Between a planetary gear and a wrap-spring brake in a prosthetic hand, one part collects the planets' torque, up to 0.24 N m, and frees the brake whichever way it turns. Heights are from the planets' upper faces. Three planets run on 2 mm pins at 4.5 mm radius. Just above them a C of 1 mm wire must hug a 15.2 mm hub, with 1.2 mm of height. The brake spring, 11.4 mm inside, sits in a 13 mm drum whose rim starts at 2.2 mm; its two inward tangs lie at about 2.9 and 9.1 mm, and the angle between them strays by up to 17°. They have to be drawn together from outside, while a 1.2 mm tongue on a 4.96 mm output shaft stands between them. From 9.7 mm the drum narrows to 10.2 mm, and the space ends at 10.3 mm. Below the drum the housing is 20.4 mm inside; grease, 1,000 a year.

Turning either way has to push one tang toward the other, so two claws rise through the spring, left over from a 9.6 mm stem with a 4.5 mm slot. The slot is swung by 8° each way, because tangs that stand too wide would otherwise be held together by both claws, and the brake would slip under load. Tangs that stand too close still clear the thin tongue.

The claws end at 10.1 mm, 1 mm past the middle of the upper tang. A push up there would cock a carrier held only at its foot, so the 5 mm bore runs right through, and the claws' inner faces ride on the output shaft too.

Below them are a 19.8 mm disc and the 15.2 mm hub for the wire C, with three reamed holes in which the planet pins are pressed. They are sunk from below and end level with the disc's upper face, 1.9 mm deep. Drilled right through, two of them would run on as grooves along the claws and leave only 0.3 mm of claw beside the slot, too thin for a tang's push of some 60 N, and the spring also fits half a turn round, with its tangs on that side. With whole claws it may go in either way. The two holes under the claws are blind, so they are milled flat before they are reamed; the pins go in 1.6 mm, which leaves 0.3 mm for the reamer's lead. A 12.6 mm land, 0.3 mm high, keeps the spring up in its drum. It is turned and milled from 42CrMo4 and hardened to 50 HRC; hub and bore are ground together, so they share one axis.

The part in CadQuery (millimetres):

```python
"""Planet carrier. Its claws draw the lock spring's tangs together, which frees the spring either way.

Z runs up toward the claws' tips; the planets' upper faces lie at z = 58.4.
"""

import cadquery as cq

DOWEL_PRESS = 0.02
DOWEL_D = 2
EDGE = 0.3  # lead-in chamfer
END_PLAY = 0.1
SUN_GEAR = (0.3, 11, 0.35)
PLANET_GEAR = (0.3, 19, -0.35)


def pitch_r(gear):
    return gear[0] * gear[1] / 2


SHIFT_Z = (55.7, 58.5)
CLAW_Z = (60.4, 68.5)
HUB_D = 15.2
SHIFT_WIRE = 1
SHIFT_ROOM = SHIFT_WIRE + 2 * END_PLAY
PLANET_R = pitch_r(SUN_GEAR) + pitch_r(PLANET_GEAR)
PLANETS = 3
CLAW_D = 9.6
CLAW_SLOT = 4.5
LOCK_JOURNAL = 5
CLAW_FLARE = 8  # the slot is swung by this angle each way: the tangs may stand 17 degrees wider or closer, and still lie free between claws and tongue
LAND_Z = 60.7
PLANET_CARRIER = [(HUB_D, SHIFT_Z[1], SHIFT_Z[1] + SHIFT_ROOM), (19.8, SHIFT_Z[1] + SHIFT_ROOM, CLAW_Z[0]), (12.6, CLAW_Z[0], LAND_Z), (CLAW_D, LAND_Z, CLAW_Z[1])]
DRUM_D = 13


def contour(steps, edge):
    """Points (radius, z) along steps, with a chamfer at both ends; a negative edge opens a bore's mouths."""
    points = [(d / 2, z) for d, *span in steps for z in span]
    (r0, z0), (r1, z1) = points[0], points[-1]
    return [(r0 - edge, z0), (r0, z0 + abs(edge)), *points[1:-1], (r1, z1 - abs(edge)), (r1 - edge, z1)] if edge else points


def half_section(steps, bore=0, edge=EDGE, mouth=0.15):
    """Half the section of a round piece; bore is a diameter, or steps that go right through."""
    z0, z1 = steps[0][1], steps[-1][2]
    inside = contour(bore if isinstance(bore, list) else [(bore, z0, z1)], -mouth if bore else 0)
    return profile(contour(steps, edge) + inside[::-1])


def profile(points):
    """A closed outline through points (radius, z), to be revolved about Z."""
    return cq.Workplane("XZ").polyline(points).close()


carrier = half_section(PLANET_CARRIER, LOCK_JOURNAL, 0.15).revolve(360, (0, 0, 0), (0, 1, 0))

slot = cq.Workplane("XY", origin=(0, 0, CLAW_Z[0])).rect(DRUM_D, CLAW_SLOT).extrude(10)
for angle in (-CLAW_FLARE, CLAW_FLARE):
    carrier = carrier.cut(slot.rotate((0, 0, 0), (0, 0, 1), angle))

# from below, and no higher than the disc: the claws stay whole
dowels = (
    cq.Workplane("XY", origin=(0, 0, SHIFT_Z[1]))
    .polarArray(PLANET_R, 0, 360, PLANETS)
    .circle((DOWEL_D - DOWEL_PRESS) / 2)
    .extrude(CLAW_Z[0] - SHIFT_Z[1])
)
carrier = carrier.cut(dowels)

result = carrier
```
